This screw fixes a stand's foot plate to the tripod socket above it. Users take it out to mount the stand on a tripod, and put it back without tools or with a coin.

Interfaces, measured from the plate's seat for the screw:
- Plate: 4.1 mm thick at the seat, with a 6.65 mm hole.
- Socket behind the plate: 1/4-20 UNC, 7 mm of thread, free depth 7.5 mm. At least 6 mm of the screw must enter it.
- Ribs leave room 15 mm across around the seat. They reach 0.7 mm below it.
- The desk is 5.2 mm below the seat and mustn't be touched.

Tightening torque is up to 0.5 N m, many times over the product's life, indoors. We need 100,000 a year.

The length follows from the stack: 4.1 mm of plate plus 6.4 mm in the socket makes 10.5 mm. That gives the 6 mm and stays 1.1 mm short of the bottom.

C10C steel, cold headed with a rolled thread, is quick at this volume and strong enough. 0.5 N m pulls with about 0.5/(0.2 × 0.00635) = 390 N, or 20 MPa in the thread.

The head is 14 mm across, nearly all the room between the ribs, so that fingers get a grip on the 2.5 mm that stand below them. A smooth rim would be too slippery for tightening by hand, so it has a straight knurl: 55 grooves at 0.8 mm pitch, 0.3 mm deep, and at most 14 mm across when finished. At 3.2 mm thick it stays 2 mm off the desk. A slot 2 mm wide and 1.6 mm deep takes a thin coin and leaves 1.6 mm of head under it. The first 2 mm of shank are plain and lie inside the plate. A chamfered tip helps the thread to start, and nickel plating protects the steel.

The model, in CadQuery:

```python
"""Base screw. Thumb screw with a knurled rim and a slot for a coin, as in a camera's plate. The thread isn't modelled"""

import cadquery as cq

TRIPOD_D = 6.35
BASE_SCREW_L = 10.5
THUMB_D = 14
THUMB_H = 3.2
THUMB_EDGE = 0.4
COIN_W = 2
COIN_DEEP = 1.6
KNURLS = 55  # 0.8 apart round the rim
KNURL_DEEP = 0.3

screw = (
    cq.Workplane("XY")
    .circle(THUMB_D / 2)
    .extrude(-THUMB_H)
    .faces(">Z")
    .workplane()
    .circle(TRIPOD_D / 2)
    .extrude(BASE_SCREW_L)
)
screw = screw.faces(">Z").edges().chamfer(TRIPOD_D / 12)
screw = screw.faces("<Z").edges().chamfer(THUMB_EDGE)

slot = (
    cq.Workplane("XY", origin=(0, 0, -THUMB_H))
    .box(THUMB_D + 1, COIN_W, COIN_DEEP, centered=(True, True, False))
)
screw = screw.cut(slot)

# Straight knurl: the corners of squares cut V grooves into the rim
knurls = (
    cq.Workplane("XY")
    .polarArray(THUMB_D / 2, 0, 360, KNURLS)
    .polygon(4, 2 * KNURL_DEEP)
    .extrude(-THUMB_H)
)
screw = screw.cut(knurls)

result = screw
```
